Hold the top pivot of an oven door on the cabinet's front, at an adjustable height, and the rubber buffer that stops the door at 180°; 600 a year. With the pivot axis at the door's top edge as datum, the cabinet's front is 18 mm behind, flat to 14.6 mm outboard; M5 threads in the cabinet lie 13 and 48 mm inboard, 13.2 mm down; the trim round the oven's mouth begins 42 mm down; the door's back leaves 7 mm to the cabinet; a 1 mm washer and 0.5 mm of play lie on the door's top. The buffer, 20 mm across and 7 mm high with an M6 stud, sits 25 mm outboard and 16.5 mm down, its tip 10 mm off the cabinet; a 100 N push on the open door's handle puts 842 N on it and pulls the M6-threaded pin forward with 792 N, centred 4.2 mm below the door's top.

The push on the open door sizes this bracket. It is 3 mm S235, laser cut, folded once, tapped and painted.

A tongue 24 mm wide reaches over the door and holds the pin. The pull acts 7.2 mm below the tongue's mid-thickness: 792 × 7.2 / (24 × 3² / 6) = 158 MPa in bending, and 11 more in tension. That makes about 170, against 235 at yield. In 2 mm sheet the bending alone would come to some 330.

Thicker isn't free either. Behind the door, 3 mm of leg and a 3.7 mm screw head already take 6.7 of the 7 mm.

The leg spreads to 95 mm, from the far screw to an ear past the cabinet's side. Beyond the cabinet's rounded edge the buffer has a lever of 10.4 mm: 842 × 10.4 / (36 × 3² / 6) = 162 MPa. The ear ends 2 mm outside the buffer.

Upright slots of 8 x 5.5 mm let the bracket be set 1.3 mm up, as their middle lies 0.2 mm above the threads, or 1.5 mm down, where the leg meets the trim.

CAD program (FreeCAD, mm):

```python
"""Upper hinge. Bracket on the cabinet's front, about the pin's axis. Its slots set the door's height, and its ear carries the buffer.

x points to the cabinet and y outboard; z = 0 is the tongue's top, 4.5 mm above the door's top edge."""

import math
import FreeCAD as App
import Part
from FreeCAD import Vector

CLOSE_HOLE = {5: 5.5, 6: 7, 8: 8.2}
DOOR_X = -26
PIVOT_INSET = 8
PIVOT_X = DOOR_X + PIVOT_INSET
HINGE_T = 3
HINGE_W = 24
PIN_THREAD = 6
HINGE_LEG_W, HINGE_LEG_H, HINGE_SLOT, HINGE_SCREW_DROP, HINGE_SCREW_YS = 66, 45, 8, 17.5, (-48, -13)
BUFFER_STUD = 6
BUFFER_AT = (25, -21)
HINGE_EAR = 37
HINGE_EAR_R = 10
X, Y, Z = Vector(1, 0, 0), Vector(0, 1, 0), Vector(0, 0, 1)


def line(a, b):
    return Part.LineSegment(a, b).toShape()


def arc(a, b, c):
    return Part.Arc(a, b, c).toShape()


def folded(x0, x1, z0, y, t, r):
    """Section across y of a sheet with a square fold of inside radius r: its outer faces lie on x1 and z = 0."""
    outer = r + t
    cx, cz = x1 - outer, -outer
    k = math.sqrt(0.5)
    a, b = Vector(x1, y, z0), Vector(x1, y, cz)
    c, d = Vector(cx, y, 0), Vector(x0, y, 0)
    e, f = Vector(x0, y, -t), Vector(cx, y, -t)
    g, h = Vector(x1 - t, y, cz), Vector(x1 - t, y, z0)
    return Part.Face(Part.Wire([
        line(a, b),
        arc(b, Vector(cx + outer * k, y, cz + outer * k), c),
        line(c, d),
        line(d, e),
        line(e, f),
        arc(f, Vector(cx + r * k, y, cz + r * k), g),
        line(g, h),
        line(h, a),
    ]))


def slot(x, y, z, length, width):
    """Upright slot across x, centred on y and z."""
    r, s = width / 2, (length - width) / 2
    a, b = Vector(x, y + r, z - s), Vector(x, y + r, z + s)
    c, d = Vector(x, y - r, z + s), Vector(x, y - r, z - s)
    return Part.Face(Part.Wire([
        line(a, b),
        arc(b, Vector(x, y, z + length / 2), c),
        line(c, d),
        arc(d, Vector(x, y, z - length / 2), a),
    ]))


back, y1 = -PIVOT_X, PIVOT_INSET

bracket = folded(-PIVOT_INSET, back, -HINGE_LEG_H, y1, HINGE_T, HINGE_T).extrude(Y * -HINGE_W)
corners = [e for e in bracket.Edges
           if abs(e.CenterOfMass.x + PIVOT_INSET) < 1e-4 and abs(e.Length - HINGE_T) < 1e-4]
bracket = bracket.makeFillet(3, corners)

leg = Part.makeBox(HINGE_T, HINGE_EAR - y1 + HINGE_LEG_W, HINGE_LEG_H - 3 * HINGE_T,
                   Vector(back - HINGE_T, y1 - HINGE_LEG_W, -HINGE_LEG_H))
corners = [e for e in leg.Edges
           if abs(e.CenterOfMass.y - HINGE_EAR) < 1e-4 and abs(e.Length - HINGE_T) < 1e-4]
leg = leg.makeFillet(HINGE_EAR_R, corners)

part = bracket.fuse(leg).removeSplitter()

cuts = [
    Part.makeCylinder(BUFFER_STUD / 2, 8, Vector(back - 4, *BUFFER_AT), X),
    Part.makeCylinder(PIN_THREAD / 2, 8, Vector(0, 0, -4), Z),
]
for y in HINGE_SCREW_YS:
    cuts.append(slot(back + 1, y, -HINGE_SCREW_DROP, HINGE_SLOT, CLOSE_HOLE[5]).extrude(X * -(HINGE_T + 2)))

result = part.cut(cuts).removeSplitter()
Part.show(result)
```
